- Covers a motor's terminal box and carries both its plugs; hosed down, IP66, 5,000 a year.
- Box rim: 94 × 57 mm. Mouth 85 × 48 mm as cast, with corner posts of 6.2 mm radius about four M4 threads at 78.5 × 40 mm.
- A flat rubber gasket, 2 mm thick, seals the rim and should be pressed by a quarter.
- Power plug, 17 mm right of centre: body 38 × 21 mm, tail 19.4 × 13.4 mm, two M3 screws from inside, 29 mm apart.
- Signal plug, 24 mm left of centre: M16 × 1.5 thread, 8 mm long, hexagon 20 mm. Its pins end 12 mm below the top.
- Slack leads lie in loops up to 16 mm above the rim and need about 10 mm more to bend up to the pins.

Lead room sets the height. At 39.5 mm the longest pins end 27.5 mm above the rim: 16 for the loops and 11 to bend the leads. The sides lean in by 5.7°, which sheds water and frees the casting from its die.

A380 die casting gives 3 mm walls with the screw holes and the power cut-out cast in. Only the M16 thread and the two M3 holes are machined. A 3 mm wall is too thin for the M16 thread, so a boss makes it 8 mm deep.

The recess for the gasket is 1.5 mm deep inside a 1 mm lip. The lip lands on the box, so the rubber is always pressed from 2 to 1.5 mm. The corner posts continue those of the box and press the gasket round each screw. Six ribs reach 2.5 mm into the mouth with 0.6 mm of play, and guide the lid onto its screw holes.

The part in build123d (millimetres):

```python
"""Lid."""

import math
from build123d import *

BOX_FRONT = 7
BOX_REAR = 64
BOX_HALF = 47
BOX_CORNER = 3.5
BOX_WALL = 4.5
GASKET_SEAT = 1.5
GASKET_LIP = 1
CASING_THREAD, PILOT_REACH = 4, 2.5
LID_H, LID_BAND, LID_TAPER, LID_WALL, LID_EDGE = 39.5, 2.5, 5.7, 3, 0.8
LID_SCREW_PITCH = (78.5, 40)
LID_POST_R = 6.2  # corner posts of box and lid, which squeeze the gasket 3 wide round each screw hole
LID_RIB_PLAY = 0.6  # in the mouth of the box, which is left as cast
POWER_X = 17
POWER_SCREW_PITCH = 29
POWER_CUTOUT = (20, 14)
SIGNAL_X = -24
SIGNAL_THREAD = 16
SIGNAL_THREAD_L = 8
CLEARANCE = {2.5: 2.9, 3: 3.4, 4: 4.5, 5: 5.5, 8: 9}
UP = (Align.CENTER, Align.CENTER, Align.MIN)


def corners(width, height, y=0):
    return [(sx * width / 2, y + sy * height / 2) for sx, sy in ((1, 1), (-1, 1), (-1, -1), (1, -1))]


def tan(angle):
    return math.tan(math.radians(angle))


def level(z):
    return Plane.XY.offset(z)


def drafted(sketch, plane, depth, angle, edge=0):
    """The sketch drawn out from a plane, narrowing as it goes, with its far edge rounded; a negative depth goes against the normal."""
    with BuildPart() as body:
        extrude(sketch, amount=depth, dir=(0, 0, 1))
        draft(body.faces().filter_by(lambda f: abs(f.normal_at().Z) < 0.5), Plane.XY, math.copysign(angle, depth))
        if edge:
            fillet(body.faces().sort_by(Axis.Z)[-1 if depth > 0 else 0].edges(), edge)
    return plane * body.part


def disc(d):
    with BuildSketch() as outline:
        Circle(d / 2)
    return outline.sketch


def rounded(width, height, radius):
    with BuildSketch() as outline:
        RectangleRounded(width, height, radius)
    return outline.sketch


LID_HOLES = corners(*LID_SCREW_PITCH)
MOUTH_X, MOUTH_Y = BOX_HALF - BOX_WALL, (BOX_REAR - BOX_FRONT) / 2 - BOX_WALL


def box_mouth():
    """The opening of the terminal box and of its lid: four screw posts fill the corners."""
    with BuildSketch() as mouth:
        Rectangle(2 * MOUTH_X, 2 * MOUTH_Y)
        with Locations(*[(x + math.copysign(LID_POST_R, x), y + math.copysign(LID_POST_R, y)) for x, y in LID_HOLES]):
            RectangleRounded(4 * LID_POST_R, 4 * LID_POST_R, LID_POST_R, mode=Mode.SUBTRACT)
        fillet(mouth.vertices().filter_by(lambda v: abs(v.X) > MOUTH_X - 0.1 or abs(v.Y) > MOUTH_Y - 0.1), 2)
    return mouth.sketch


def lid_outline(inset=0.0):
    return rounded(2 * (BOX_HALF - inset), BOX_REAR - BOX_FRONT - 2 * inset, BOX_CORNER - inset)


def lid_skin():
    with BuildPart() as skin:
        add(drafted(lid_outline(), Plane.XY, LID_BAND, 1))
        with BuildSketch(level(LID_BAND)):
            add(lid_outline(LID_BAND * tan(1)))
        with BuildSketch(level(LID_H)):
            lean = (LID_H - LID_BAND) * tan(LID_TAPER)
            RectangleRounded(2 * (BOX_HALF - lean), BOX_REAR - BOX_FRONT - 2 * lean, BOX_CORNER - 0.5)
        loft(ruled=True)
        fillet(skin.edges().group_by(Axis.Z)[-1], LID_EDGE)
    return skin.part


LID_RIBS = [(MOUTH_X, 0, 0), (-MOUTH_X, 0, 180), *[(x, y, math.copysign(90, y)) for x, y in corners(40, 2 * MOUTH_Y)]]


def lid_casting():
    ceiling = LID_H - LID_WALL
    with BuildPart() as room:
        add(drafted(box_mouth(), Plane.XY, ceiling, 1, 1))
        add(drafted(rounded(2 * (BOX_HALF - LID_WALL), BOX_REAR - BOX_FRONT - 2 * LID_WALL, 6), Plane.XY, ceiling, LID_TAPER, 1.2), mode=Mode.INTERSECT)
        add(drafted(disc(SIGNAL_THREAD + 8), Plane((SIGNAL_X, 0, ceiling)), LID_WALL - SIGNAL_THREAD_L, 5), mode=Mode.SUBTRACT)
    with BuildPart() as rib:
        with BuildSketch(Plane.XZ):
            face = -LID_RIB_PLAY
            Polygon((face - 0.8, -PILOT_REACH), (face - 0.1, 1 - PILOT_REACH), (face, GASKET_SEAT), (1, GASKET_SEAT), (-1.5, ceiling), (face - 3.3, ceiling), (face - 2.3, -PILOT_REACH), align=None)
        extrude(amount=3, both=True)
        add(drafted(rounded(12, 4, 1), level(ceiling), -ceiling - PILOT_REACH, 1), mode=Mode.INTERSECT)
    with BuildPart() as lid:
        add(lid_skin())
        add(drafted(lid_outline(GASKET_LIP), Plane.XY, GASKET_SEAT, 3), mode=Mode.SUBTRACT)
        add(room.part, mode=Mode.SUBTRACT)
        # six ribs reach into the box, and lead the lid onto its screw holes
        with Locations(*[Location((x, y, 0), (0, 0, turn)) for x, y, turn in LID_RIBS]):
            add(rib.part)
        add(drafted(rounded(POWER_CUTOUT[0] + 0.4, POWER_CUTOUT[1] + 0.4, 2), Plane((POWER_X, 0, ceiling)), LID_WALL, 3), mode=Mode.SUBTRACT)
        add(drafted(disc(SIGNAL_THREAD - 2.5), Plane((SIGNAL_X, 0, LID_H - SIGNAL_THREAD_L)), SIGNAL_THREAD_L, 3), mode=Mode.SUBTRACT)
        with Locations(*LID_HOLES):
            Cone(CLEARANCE[CASING_THREAD] / 2 + 1, CLEARANCE[CASING_THREAD] / 2, LID_H, align=UP, mode=Mode.SUBTRACT)
    return lid.part


POWER_HOLES = [(POWER_X + side * POWER_SCREW_PITCH / 2, 0) for side in (1, -1)]

with BuildPart() as lid:
    add(lid_casting())
    with Locations(level(LID_H)):
        with Locations(*POWER_HOLES):
            Hole(CLEARANCE[3] / 2)
        with Locations((SIGNAL_X, 0)):
            Hole(SIGNAL_THREAD / 2)

result = lid.part
```
